We want a dark band round the foot of a wheeled cabinet, to hide the edge of its base plate and take kicks. You have the two short ends, identical, 100 a year.

Heights are from the floor, other sizes from the cabinet's centre. Outside, the cabinet is 850 x 600 mm with R90 corners. The base plate lies from 105 to 125 mm up; its edge is at 422.8 mm lengthwise and 298 mm sideways, with R88 corners, and your part is welded to it. Flat panels along both long sides, with their outsides at 300 mm, end 303 mm from the centre; your part must meet them in a flush seam. On one side the panel is only 59 mm high and ends at 154 mm, with a doorway of the same width above it; there your part's edge stays free, 3 mm from the door. The upper casing starts at 245 mm and is lifted off separately, so don't touch it. Leave at least 80 mm free above the floor to reach castors and feet.

Between the plate's edge and the cabinet's outside there are 2 mm at the sides and 2.2 mm at the ends, so the part is 2 mm S235 sheet that lies against the plate. It carries nothing but kicks. The plate backs it only from 105 to 125 mm up; the 118 mm above that stand free, and a hard kick near the top edge can dent them. Close behind stand only the feet's spindles and the frame's steel posts, which a dent doesn't harm. The door is less safe: beside it the part's edge is free above 154 mm, and a hard kick on that corner can push the edge across the 3 mm gap, so that the door rubs until the edge is bent back.

One strip makes the end wall and both corners. It is laser cut 148 mm high and rolled at two places to an inside radius of 88 mm, which follows the plate's corners. Separate corner pieces would add two more seams to dress.

Beyond each bend a straight leg of 32 mm runs on to the side panel. The butt seam is therefore on a flat face, where it can be ground flush before powder coating.

The band stands from 95 to 243 mm. That covers the plate's edge with 10 mm to spare below, leaves the castors in reach, and keeps a 2 mm gap under the casing.

The part in CadQuery (millimetres):

```python
"""Plinth end. x runs across the cabinet from its middle, y up from the floor, and z outward from the end wall's inner face, 423 mm from the cabinet's centre."""

import cadquery as cq

LONG, WIDE, CORNER, SKIN_T = 850, 600, 90, 2
PLINTH_Z = 95
SHELL_Z = 245
SHELL_GAP = 2
DOOR_W = 600
DOOR_GAP = 3
PLINTH_BAND = (PLINTH_Z, SHELL_Z - SHELL_GAP)
OPENING_W = DOOR_W + 2 * DOOR_GAP  # of the doorway, and of the flat panels between the two ends


def end_panel(z0, z1):
    """An end wall with its two rolled corners, as far as the doorway."""
    half, leg = WIDE / 2 - CORNER, (LONG - OPENING_W) / 2 - CORNER
    radius = CORNER - SKIN_T
    outer, inner = WIDE / 2, WIDE / 2 - SKIN_T
    return (
        cq.Workplane("XZ", origin=(0, z1, 0))
        .moveTo(-outer, -radius - leg)
        .lineTo(-outer, -radius)
        .tangentArcPoint((CORNER, CORNER))
        .lineTo(half, SKIN_T)
        .tangentArcPoint((CORNER, -CORNER))
        .lineTo(outer, -radius - leg)
        .lineTo(inner, -radius - leg)
        .lineTo(inner, -radius)
        .tangentArcPoint((-radius, radius))
        .lineTo(-half, 0)
        .tangentArcPoint((-radius, -radius))
        .lineTo(-inner, -radius - leg)
        .close()
        .extrude(z1 - z0)
    )


result = end_panel(*PLINTH_BAND)
```
